- Closes the open back of a tower that holds mains wiring, circuit boards and an arm drive. Technicians remove it for repairs.
- Datum: middle of the tower's bottom edge, seen from the front; x to the right, z up.
- The tower is 584 mm wide and 468 mm high, with return flanges 18 mm wide. M4 threads sit in them at x = ±281, z = 30, 234 and 438, and at x = 0, z = 11 and 457. The tower is welded, so these may lie up to 0.5 mm off.
- A 150 W power supply, 159 mm wide, is centred at x = -110, z = 83 and must be cooled without a fan.
- An earth lead with an M4 ring ends at x = -232, z = 153.
- Hands and wet cloths touch the outside. No finger may get in.
- 300 are needed each year.

This panel carries no load, so flat 304 sheet of 1 mm is enough: eight screws hold it against the flanges. It is 580 mm wide and 464 mm high, 2 mm short of the tower at each side, at the top and at the bottom, so that no edge stands out. In a cover as large as the tower, the 0.9 mm of play in the screw holes and the threads' error of 0.5 mm can together let an edge stand out by up to 1.4 mm; here it still lies 0.6 mm inside.

The screw holes are 5.8 mm for M4. That gives 0.9 mm all round for the welded flanges' errors, and a 7.6 mm button head still covers the hole.

Two rows of fourteen slots let air in at the supply, at z = 80, and out near the top, at z = 408. Each row is 160 mm wide, like the supply. The slots are 40 × 4 mm, too narrow for a finger.

A 4 mm hole takes a clinched stud for the earth lead, so the cover stays earthed whenever it is connected.

The laser cuts everything in one pass and there is no bend. The long edges and openings are broken by 0.2 mm for the hands that lift it off.

The part in CadQuery (millimetres):

```python
"""Tower cover, drawn flat: y here is the brief's z, the outer face lies at z = 0 and the inner face at z = 1."""

import cadquery as cq

COVER_T = 1
EDGE_BREAK = 0.2  # cut edges of the outer panels; screw holes stay square
RIM_SCREW = 11
WIDTH = 584
BASE_Z = 607
TOWER_TOP = 1075
TOWER_H = TOWER_TOP - BASE_Z
COVER_SCREWS_Z = (30, TOWER_H / 2, TOWER_H - 30)
BOND_AT = (-232, 760)
COVER_SCREWS = [(i * (WIDTH / 2 - RIM_SCREW), z) for i in (-1, 1) for z in COVER_SCREWS_Z] + [(0, TOWER_H - RIM_SCREW), (0, RIM_SCREW)]
VENTS = [(-110 + 12 * (i - 6.5), z) for z in (80, TOWER_H - 60) for i in range(14)]  # vents behind the supply

cover = (
    cq.Workplane("XY")
    .center(0, TOWER_H / 2)
    .rect(WIDTH - 4, TOWER_H - 4)  # 2 mm short of the tower all round, so that no edge stands out
    .extrude(COVER_T)
    .edges("|Z")
    .fillet(3)
    .faces(">Z")
    .workplane(origin=(0, 0, COVER_T))
    .pushPoints(VENTS)
    .slot2D(40, 4, 90)
    .cutThruAll()
)

# the outline and the vents are chamfered on both faces, before the screw holes are drilled
cover = cover.faces("<Z or >Z").edges().chamfer(EDGE_BREAK)

cover = (
    cover.faces(">Z")
    .workplane(origin=(0, 0, COVER_T))
    .pushPoints(COVER_SCREWS)
    .hole(2 * 2.9)
    .faces(">Z")
    .workplane(origin=(0, 0, COVER_T))
    .pushPoints([(BOND_AT[0], BOND_AT[1] - BASE_Z)])
    .hole(4)
)

result = cover
```
